Two cameras look out of the blunt nose of an underwater robot, and one front piece must hold both in their seats and protect them from knocks in sea water, without cutting into their view. It sits on a flat seat in a round-ended pocket of 141 × 65 mm; measured from the seat's centre, the cameras' axes are 35 mm to either side, two M3 threads are 24 mm above and below, and the nose's front edge is 19 mm ahead. Each camera has a loose 54 mm flange flush with the seat and a 41 mm ring that stands 2 mm proud, and it sees a 95° cone whose tip lies on its axis 13.6 mm behind the seat; we build 20 robots a year.

The bezel is a clamp and a bumper in one, so it is milled from 6061-T6 plate and anodised. Its outline of 140 × 64 mm leaves 0.5 mm all round in the pocket. It is 13 mm thick, so its face stays 6 mm behind the nose's front edge.

Each eye starts as a 51 mm hole, 4 mm deep. That overlaps the 54 mm flange by 1.5 mm and holds the camera down, while the 41 mm ring passes freely. Kept at 51 mm through the full thickness, the hole would cut the view, because the cone is 58 mm wide at the front face. So the eye opens to 57 mm and flares to 59 mm over the last millimetre.

The two M3 screws sit between the eyes, above and below the middle, and are countersunk flush. All features but the faced back are cut from the front in one clamping.

CAD program (build123d, mm):

```python
"""Camera bezel."""

from collections import namedtuple
from build123d import *

CAMERA_PITCH = 70
BEZEL_SIZE = (140, 64)
BEZEL_FACE = 2
BEZEL_SEAT = 15
BEZEL_SCREW = 24
CLEAR = {2: 2.2, 2.5: 2.7, 3: 3.4, 4: 4.5, 5: 5.5, 6: 6.6}
SUNK_HEAD = 2.24  # ISO 10642, times the thread


def corners(profile):
    """A half section as (diameter, height) points; a third number chamfers that corner."""
    out = []
    for k, (d, z, *size) in enumerate(profile):
        for other in (profile[k - 1], profile[(k + 1) % len(profile)]) if size else ():
            step = Vector((other[0] - d) / 2, other[1] - z).normalized() * size[0]
            out.append((round(d + 2 * step.X, 4), round(z + step.Y, 4)))
        if not size:
            out.append((d, z))
    return out


def spun(profile, on=Plane.XY):
    """The body that a half section sweeps about the normal of a plane."""
    half = Face(Wire.make_polygon([on.from_local_coords((d / 2, 0, z)) for d, z in corners(profile)]))
    return Solid.revolve(half, 360, Axis(on.origin, on.z_dir))


def turn(profile, on=Plane.XY, mode=Mode.ADD):
    """Revolves a half section into the part that is being built."""
    add(spun(profile, on), mode=mode)


Drilling = namedtuple("Drilling", "at along d depth thread pitch thread_depth sink reamed flat")


def hole(on, x, y, z, d, depth, sink=0.0, reamed=False, flat=False):
    return Drilling(on.from_local_coords((x, y, z)), -on.z_dir, d, depth, 0, 0, 0, sink, reamed, flat)


def sunk(on, x, y, z, size, depth):
    return hole(on, x, y, z, CLEAR[size], depth, sink=SUNK_HEAD * size)


def drill(holes, lofted=False):
    """Takes holes out of the part that is being built; in a lofted face they are spline bodies too."""
    for h in holes:
        profile = [(0, 0), (0, -h.depth), (h.d, -h.depth)]
        mouth = h.thread or h.d
        if h.thread:
            profile += [(h.d, -h.thread_depth), (h.thread, -h.thread_depth)]
        if h.sink:
            profile += [(mouth, (mouth - h.sink) / 2), (h.sink, 0), (h.sink, 1), (0, 1)]
            profile.remove((0, 0))
        else:
            profile += [(mouth, 0)]
        bore = spun(profile, Plane(h.at, z_dir=-h.along))
        add(bore.transform_geometry(Matrix()) if lofted else bore, mode=Mode.SUBTRACT)


def bezel_holes():
    return [sunk(Plane.XY, 0, s * BEZEL_SCREW, BEZEL_SEAT - BEZEL_FACE, 3, BEZEL_SEAT - BEZEL_FACE) for s in (-1, 1)]


def bezel_eye():
    thick = BEZEL_SEAT - BEZEL_FACE
    return [(0, 0), (51, 0), (51, 4), (57, 4), (57, thick - 1), (59, thick), (0, thick)]


with BuildPart() as bezel:
    with BuildSketch():
        SlotOverall(*BEZEL_SIZE)
    extrude(amount=BEZEL_SEAT - BEZEL_FACE)
    for side in (-1, 1):
        turn(bezel_eye(), Plane((side * CAMERA_PITCH / 2, 0, 0)), Mode.SUBTRACT)
    drill(bezel_holes())

result = bezel.part
```
